- A thumb key that presses one of two switches to trim a model aircraft.
- Datum: centre of its window, on the transmitter's front face; x along the key, z outward.
- Window: 13.2 x 4.6 mm with 1 mm corners, in a 1.7 mm wall.
- Pivot axis along y at z −2.6. Two forks behind the wall, at y ±2.35 to ±3.45, have 1.8 mm wide slots open to the rear. A fixed post under the centre ends at z −3.5.
- Switch buttons: 2.5 mm across at x ±4, tops at z −8.7. They need 1.6 N and travel 0.25 mm. Their domes return the key.
- A hard thumb press is 30 N.
- It is laid in from behind, before the switches.
- Annual need: 600,000.

The forks and post already form a bearing, so the key carries its own 1.6 mm trunnion, 7 mm long. A hard central press goes straight from the trunnion into the post, with 0.1 mm of play to take up first.

The body is 12.4 x 4.2 mm, leaving 0.4 mm at each end of the window and 0.2 mm at each side. It stands 1.8 mm proud of the face, so the thumb can find and tip it. Sunk arrows mark the two directions.

Two legs at x ±4 end 0.15 mm above the buttons, so neither switch is held down at rest. Pressing through that gap and the 0.25 mm travel takes 0.4 / 4 = 0.1 rad, about 6°.

It is ABS, parted through the trunnion so that its outside needs no slide. Pockets between the legs and the trunnion keep the middle of the body from sinking as it cools; the ends stay solid, 2.9 mm thick, and may still sink a little.

The pockets start at x ±0.85, which leaves each 2.45 mm long. From x ±0.7 they would lock on their cores: the trunnion, 0.8 mm in radius, would bulge about 0.1 mm into their mouths. Now it stays 0.05 mm clear of them.

The part in FreeCAD (millimetres):

```python
"""Trim rocker. Its origin is on its pivot. Its trunnion turns between the face's forks and the rear shell's post; its legs stand over two switches."""

import math
import FreeCAD as App
import Part
from FreeCAD import Vector

DRAFT = 1
PIVOT = -6
ROCKER_L, ROCKER_W, ROCKER_TOP, ROCKER_PIVOT, ROCKER_LEG = 12.4, 4.2, 1.8, -2.6, 4
TRUNNION_D = 1.6
TRUNNION_L = 7
ROCKER_PLAY = 0.15
UNIT_FOOT = -6.5
PCB_TOP = PIVOT + UNIT_FOOT
TACT_H = 3.8


def lean(height, angle=DRAFT):
    return abs(height) * math.tan(math.radians(angle))


def rectangle(at, z, length, width, radius=0):
    """A wire, length by width around at, with its corners rounded if a radius is given."""
    x, y = length / 2 - radius, width / 2 - radius
    corners = [Vector(at[0] + i * x, at[1] + j * y, z) for i, j in ((1, 1), (-1, 1), (-1, -1), (1, -1))]
    if not radius:
        return Part.makePolygon(corners + corners[:1])
    arcs = [Part.makeCircle(radius, c, Vector(0, 0, 1), 90 * i, 90 * i + 90) for i, c in enumerate(corners)]
    edges = []
    for i, arc in enumerate(arcs):
        edges += [Part.makeLine(arcs[i - 1].Vertexes[-1].Point, arc.Vertexes[0].Point), arc]
    return Part.Wire(edges)


def block(at, length, width, start, end, draft=DRAFT, radius=0):
    """A drafted block, length by width at start; it narrows toward end if the draft is positive."""
    less = lean(end - start, draft)
    sections = [
        rectangle(at, z, length - 2 * off, width - 2 * off, radius - off if radius else 0)
        for z, off in ((start, 0), (end, less))
    ]
    return Part.makeLoft(sections, True, True)


top, foot = ROCKER_TOP - ROCKER_PIVOT, PCB_TOP + TACT_H - ROCKER_PIVOT + ROCKER_PLAY
inner, outer = TRUNNION_D / 2 + 0.05, ROCKER_LEG - 0.7      # a pocket's ends: clear of the trunnion, so that its core draws, and flush with the leg

rocker = block((0, 0), ROCKER_L, ROCKER_W, 0, top, DRAFT, 0.9)
rocker = rocker.makeFillet(0.5, [e for e in rocker.Edges if e.CenterOfMass.z > top - 0.01])
for side in (-1, 1):
    rocker = rocker.cut(block((side * (inner + outer) / 2, 0), outer - inner, ROCKER_W - 2.2, 0, top - 1.3))
    rocker = rocker.fuse(block((side * ROCKER_LEG, 0), 1.4, 2.4, 0, foot))
    points = [Vector(side * x, y, top - 0.25) for x, y in ((3.3, -1), (3.3, 1), (4.9, 0))]
    arrow = Part.Face(Part.makePolygon(points + points[:1])).extrude(Vector(0, 0, 0.25))
    arrow = arrow.makeFillet(0.2, [e for e in arrow.Edges if e.BoundBox.ZLength > 0.1])
    rocker = rocker.cut(arrow)
trunnion = Part.makeCylinder(TRUNNION_D / 2, TRUNNION_L, Vector(0, -TRUNNION_L / 2, 0), Vector(0, 1, 0))
rocker = rocker.fuse(trunnion).removeSplitter()

result = rocker
Part.show(result)
```
